Dust bin of a floor robot, lifted out from above; 200,000 a year. Origin: the robot's centre, at the ledge the bin hangs on; millimetres.

- Pocket: 108.8 x 106.8, corner radius 8.4, centre (0, -5). The recess over the ledge is 1.4 wider all round.
- Fan casing: fills x > -20, y > -33 up to z = -26.5, with the corner between them rounded by 20. Its 34 round inlet at (17, 9) rises to -24.
- Suction duct: ends at z = -41 in a slot 44 x 5 at y = -49. Elsewhere keep above -41.
- Foam seals at both openings need 2.7 and push up with 3 N together. The robot's top cover, its underside at z = 3, bears on the lid and holds the bin down.
- Lid at z = 1.5; its 10-wide latches catch at z = -7.5, x = ±55.6, y = -5, where the pocket is scooped out.
- Filter sleeve, bore 46, stands over the fan inlet.
- A rubber flap closes the dust inlet.

Dust, 50 g and at least 0.15 litre, must not fall back.

The fan takes up most of the floor area, so the bin is stepped: a shelf at z = -21.3 over the fan, and a deep part down to -38.3 in front of it and beside it. Both levels leave the 2.7 mm for the seals.

The dust inlet rises in a chimney to z = -7, which leaves 8.5 mm under the lid for air and flap. About 0.17 litre lies below the chimney's lip. The front wall steps in there and gives the flap a ledge to be stuck to.

Round the outlet stands a collar 3 mm high and 46.5 mm across at its foot, slightly tapered, so the filter sleeve stretches on and lifts off.

It is moulded in ABS with 1.5 mm walls, stiff enough to keep the seals even. The tall walls taper along the mould's pull. The flange rests on the ledge, and two pads under it reach down to z = -7.5 as catches for the latches.

The part in CadQuery (millimetres):

```python
"""Bin. The ledge it hangs on, the brief's z = 0, is at z = 60 here."""

import cadquery as cq


DRAFT, RIB_DRAFT = 1, 0.5
MOUTH_REAR, MOUTH_END = -45, -52.5
MOUTH_WALL = 1.3
RISER_W, RISER_APEX = 47, -53.3  # the mouth narrows to a riser of 2.2 cm2, where 1.5 l/s make 7 m/s
FAN = (17, 9)
INLET_D = 34
BIN, BIN_Y, BIN_R, BIN_WALL = (108, 106), -5, 8, 1.5
BIN_LOW, BIN_SHELF, BIN_STEP, BIN_SIDE, BIN_RIM, CHIMNEY_TOP = 21.7, 38.7, -35, -22, 60, 53
LATCH_W = 10
LATCH_Z = 52.5
FILTER_D = 46
FILTER_SEAT = 3
FILTER_Z = BIN_SHELF + BIN_WALL


def oblong(width, depth, radius=0, at=(0, 0)):
    sketch = cq.Sketch().push([at]).rect(width, depth).reset()
    return sketch.vertices().fillet(radius).reset() if radius else sketch


def between(x0, x1, y0, y1, radius=0):
    return oblong(x1 - x0, y1 - y0, radius, ((x0 + x1) / 2, (y0 + y1) / 2))


def drawn(sketch, z0, z1, draft=0):
    """Extrudes a sketch up or down from z0 to z1; it narrows on the way by its draft."""
    solid = cq.Workplane("XY").placeSketch(sketch).extrude(abs(z1 - z0), taper=draft)
    return (solid if z1 > z0 else solid.mirror("XY")).translate((0, 0, z0))


def post(d, z0, z1, draft=RIB_DRAFT):
    """A round boss or core over the fan, d across at z0, that narrows toward z1."""
    return drawn(cq.Sketch().circle(d / 2), z0, z1, draft).translate((FAN[0], FAN[1], 0))


def riser_plan():
    """The passage from the top of the mouth up through the bin: straight at the rear, arched at the front."""
    x, rear, end = RISER_W / 2 - MOUTH_WALL, MOUTH_REAR - MOUTH_WALL, MOUTH_END + MOUTH_WALL
    return (
        cq.Sketch()
        .arc((-x, end), (0.0, RISER_APEX + MOUTH_WALL), (x, end))
        .segment((x, end), (x, rear))
        .segment((x, rear), (-x, rear))
        .segment((-x, rear), (-x, end))
        .assemble()
        .reset()
        .vertices()
        .fillet(2.2 - MOUTH_WALL)
        .reset()
    )


def bin_plan(grow):
    return oblong(BIN[0] + 2 * grow, BIN[1] + 2 * grow, BIN_R + grow, (0, BIN_Y))


def shelf_plan(grow):
    """Where the bin's floor steps up over the fan."""
    return between(BIN_SIDE - grow, BIN[0], BIN_STEP - grow, BIN[1], BIN_R + grow)


front, side, half = BIN_Y - BIN[1] / 2, BIN[0] / 2, RISER_W / 2

room = drawn(bin_plan(-BIN_WALL), BIN_RIM + BIN_WALL, BIN_LOW + BIN_WALL, DRAFT).cut(
    drawn(shelf_plan(BIN_WALL), BIN_LOW, FILTER_Z, DRAFT)
)

dust_bin = (
    drawn(bin_plan(0), BIN_RIM, BIN_LOW, DRAFT)
    .cut(drawn(shelf_plan(0), BIN_LOW, BIN_SHELF, DRAFT))
    .union(drawn(bin_plan(BIN_WALL), BIN_RIM, BIN_RIM + BIN_WALL))
)

# The lid's latches catch under two pads
pad = drawn(oblong(2 * BIN_WALL, LATCH_W + 1, at=(side, BIN_Y)), BIN_RIM, LATCH_Z, RIB_DRAFT)
dust_bin = dust_bin.union(pad).union(pad.mirror("YZ")).cut(room)

# The inlet rises in a chimney; the front wall steps in there, and leaves a ledge for the flap
dust_bin = (
    dust_bin
    .union(drawn(between(-half - 0.3, half + 0.3, front + 1.2, MOUTH_REAR + 0.3), BIN_LOW + 1, CHIMNEY_TOP, RIB_DRAFT))
    .cut(drawn(between(MOUTH_WALL - half, half - MOUTH_WALL, front - 1, RISER_APEX), BIN_LOW, CHIMNEY_TOP - BIN_WALL, RIB_DRAFT))
    .cut(drawn(riser_plan(), BIN_LOW, CHIMNEY_TOP, RIB_DRAFT))
)

# The outlet, in a collar that the filter is stretched over
dust_bin = (
    dust_bin
    .union(post(FILTER_D + 0.5, FILTER_Z, FILTER_Z + FILTER_SEAT, 3))
    .cut(post(FILTER_D - 2.4, FILTER_Z + FILTER_SEAT, FILTER_Z, DRAFT))
    .cut(post(INLET_D, BIN_SHELF, FILTER_Z, 0))
)

result = dust_bin
```
